- Weather cover over a satellite antenna on a drone's arm. Radio signals from the sky must pass through it.
- Datum: the shoulder of the ring below, 49 mm outside.
- Above the shoulder stands a spigot 45.4 mm across and 10 mm high. Three sprung fingers on it carry barbs out to 47 mm; their 45 degree holding flanks start at 7 mm, on the spigot's surface.
- The antenna is 28 mm across and its top is at 20 mm. A soft pad on it, 24 mm across and 3 mm thick, should be squeezed by about 1 mm.
- It must come off by hand and hold in the air that the propeller below draws past it.
- Sun, rain and frost.
- 600 a year.

Metal or carbon would screen the antenna, so the cap is ABS. Sun slowly embrittles it, so it is a part to renew. The barbs need a groove inside, which would call for a collapsing core in a mould. At 600 a year I turn the cap from bar, where the groove is one more cut.

Outside it is 49 mm, flush with the ring, and 23.5 mm high. With a 1.5 mm top the ceiling lies at 22 mm and squeezes the pad from 3 to 2 mm. That push keeps the cap up against the barbs, so it cannot rattle.

The 46 mm bore slips over the spigot with 0.3 mm all round. The groove starts at 7.3 mm, where the barbs' flanks cross the bore. It is 2.5 mm wide and 0.7 mm deep, which leaves 0.8 mm of wall. The outer top edge has a 1.5 mm radius.

CAD program (FreeCAD, mm):

```python
"""Pod cap."""

import FreeCAD as App
import Part
from FreeCAD import Vector

POD_D = 49
POD_CAP_H = 23.5
POD_WALL = 1.5
POD_GROOVE = (7.3, 2.5, 0.7)

start, wide, deep = POD_GROOVE
cap = Part.makeCylinder(POD_D / 2, POD_CAP_H)
top_edges = [e for e in cap.Edges if e.CenterOfMass.z > POD_CAP_H - 0.01]
cap = cap.makeFillet(POD_WALL, top_edges)
cap = cap.cut(Part.makeCylinder(POD_D / 2 - POD_WALL, POD_CAP_H - POD_WALL))
cap = cap.cut(Part.makeCylinder(POD_D / 2 - POD_WALL + deep, wide, Vector(0, 0, start)))

result = cap
Part.show(result)
```
